- Socket in a robot's rear, into which a dock's nose slides to charge it with 24 V and 20 A. It also holds the main switch and a lamp.
- Datum: middle of the mounting plate's outer face; z outward.
- Plate: 2 mm thick, holes for 2.9 mm tapping screws 47 mm to each side; window 64 mm wide, from 21 below to 19 above the middle.
- Body covers: opening 80.6 x 46.6 mm, in a bowed end. The shell, above, has an arc of 254 mm radius with its crown at z 37; the skirt, below and beside, has one of 251 mm about the same centre, with its crown at z 34.
- Dock nose: 60 x 36 mm, reaches in to z 13, with a level slit 8 mm high, centred 1.5 mm above the middle, and sprung contacts above and below.
- Two copper blades, 55 x 24 x 1.2 mm, each with one tab 9.5 mm wide and two tails 6 mm wide and 4 mm long.
- Rocker switch: panel hole 19.2 x 12.9 mm. Lamp: 5 mm.
- Docking push: 55 N. The robot arrives up to 6 mm off to one side.
- 3,000 a year.

The part holds live 20 A contacts, so it needs an insulator that puts itself out: PC-ABS of grade V0. Its many features come free in a mould.

It is a cup of 80 x 46 mm. The mouth is 76 mm wide inside and narrows between z 30 and 20 to a throat of about 64 mm. The nose is caught when 8 mm off to one side and led to within 2 mm.

A tongue 3 mm thick stands on the back wall, with a blade on each face. Together they are 5.4 mm thick and enter the 8 mm slit, and the tongue keeps the poles apart. The blades' tails pass through tight slots to be staked behind the wall. The tabs take the leads there.

Pockets behind the flares keep the walls even, against sink marks. The face follows the body's arc, at a radius of 250 mm, with its crown at z 33. That is 4 mm behind the shell, which meets an upright wall first, and 1 mm behind the skirt, which meets anything lower. A face just 1 mm behind the shell would stand about 2 mm proud of the skirt and take the low knocks itself. The flares stay whole: they end at z 30, and at the mouth's sides the face is still at z 30.1. Bosses 12 mm long take the two screws.

CAD program (CadQuery, mm):

```python
"""Charging port."""

import math
import cadquery as cq

LENGTH = 480
END_R = 255
WALL, DRAFT = 2.5, 1
PORT_W, PORT_Z, PORT_R = 80, (44, 90), 8
PORT_THROAT_W, PORT_FLARE, PORT_WALL, PORT_DRAFT = 64, (20, 30), 2, 0.7  # the sides flare toward the mouth, and lead the charger in
SHEET_T = 2
PILOT_D = 2.3
BRACKET_Y = 200
PORT_BOSS_L = 12
PORT_DEPTH, PORT_SCREW_X, PORT_SWITCH_AT, PORT_LAMP_AT = 37, 47, (-15, -11.5), (-21, 9)
BLADE_W, BLADE_L, BLADE_T, TONGUE_T = 55, 24, 1.2, 3
BLADE_TAB = (9, 9.5, 17)
BLADE_STAKES = ((-21, 6, 4), (21, 6, 4))


def tan(degrees):
    return math.tan(math.radians(degrees))


def rounded_rectangle(width, height, radius):
    return cq.Sketch().rect(width, height).vertices().fillet(radius)


def port_hollow():
    """From the back wall out along z: the throat, the flare and the mouth."""
    throat, mouth, high = (PORT_THROAT_W, PORT_WALL), (PORT_W - 2 * PORT_WALL, PORT_R - PORT_WALL), PORT_Z[1] - PORT_Z[0] - 2 * PORT_WALL
    sections = []
    for z, (wide, corner) in ((WALL, throat), (PORT_FLARE[0], throat), (PORT_FLARE[1], mouth), (PORT_DEPTH, mouth)):
        lean = (PORT_DEPTH - z) * tan(PORT_DRAFT)
        section = rounded_rectangle(wide - 2 * lean, high - 2 * lean, corner - lean)
        sections.append(section.moved(cq.Location(cq.Vector(0, 0, z))))
    return cq.Workplane("XY").placeSketch(*sections).loft(ruled=True)


def port_cup(depth=0.0):
    """The port's outside, or the same at a depth under its skin."""
    grow = PORT_DEPTH * tan(PORT_DRAFT) - depth
    outline = rounded_rectangle(PORT_W + 2 * grow, PORT_Z[1] - PORT_Z[0] + 2 * grow, PORT_R + grow)
    return cq.Workplane("XY").placeSketch(outline).extrude(PORT_DEPTH, taper=PORT_DRAFT)


def port_coring():
    """The pocket behind one flare, open to the back"""
    start = PORT_THROAT_W / 2 + PORT_WALL
    return (
        cq.Workplane("XZ")
        .polyline([(start - PORT_FLARE[0] * tan(PORT_DRAFT), 0), (PORT_W, 0), (PORT_W, PORT_FLARE[0] + 4), (start + 2.5, PORT_FLARE[0] + 4), (start, PORT_FLARE[0])])
        .close()
        .extrude(PORT_W, both=True)
        .intersect(port_cup(PORT_WALL))
    )


def behind_port_face():
    """All that lies behind the bowed face of the port, which stays 1 mm behind the skirt's."""
    return (
        cq.Workplane("XZ", origin=(0, 0, LENGTH / 2 - BRACKET_Y - SHEET_T - END_R))
        .circle(END_R - 5)
        .extrude(100, both=True)
    )


screws = [(-PORT_SCREW_X, 0), (PORT_SCREW_X, 0)]

# ears and screw bosses
ears = cq.Workplane("XY").slot2D(2 * PORT_SCREW_X + 12, 12).extrude(WALL, taper=DRAFT)
bosses = cq.Workplane("XY").pushPoints(screws).circle(3.3).extrude(PORT_BOSS_L, taper=DRAFT)

coring = port_coring()
tongue = (
    cq.Workplane("XY", origin=(0, TONGUE_T / 2, WALL))
    .rect(BLADE_W + 2, TONGUE_T)
    .extrude(BLADE_L - 1, taper=0.5)
)

port = (
    port_cup()
    .union(ears)
    .union(bosses)
    .cut(port_hollow())
    .cut(coring)
    .cut(coring.rotate((0, 0, 0), (0, 0, 1), 180))
    .intersect(behind_port_face())
    .union(tongue)
)

for x, wide, _ in (BLADE_TAB, *BLADE_STAKES):
    slots = (
        cq.Workplane("XY")
        .pushPoints([(s * x, TONGUE_T / 2 + s * (TONGUE_T + BLADE_T) / 2) for s in (1, -1)])
        .rect(wide - 0.08, BLADE_T)
        .extrude(WALL)
    )
    port = port.cut(slots)

switch = cq.Workplane("XY").center(*PORT_SWITCH_AT).rect(19.2, 12.9).extrude(WALL)
lamp = cq.Workplane("XY").center(*PORT_LAMP_AT).circle(2.55).extrude(WALL)
pilots = cq.Workplane("XY").pushPoints(screws).circle(PILOT_D / 2 - 0.05).extrude(PORT_BOSS_L, taper=-0.5)

result = port.cut(switch).cut(lamp).cut(pilots)
```
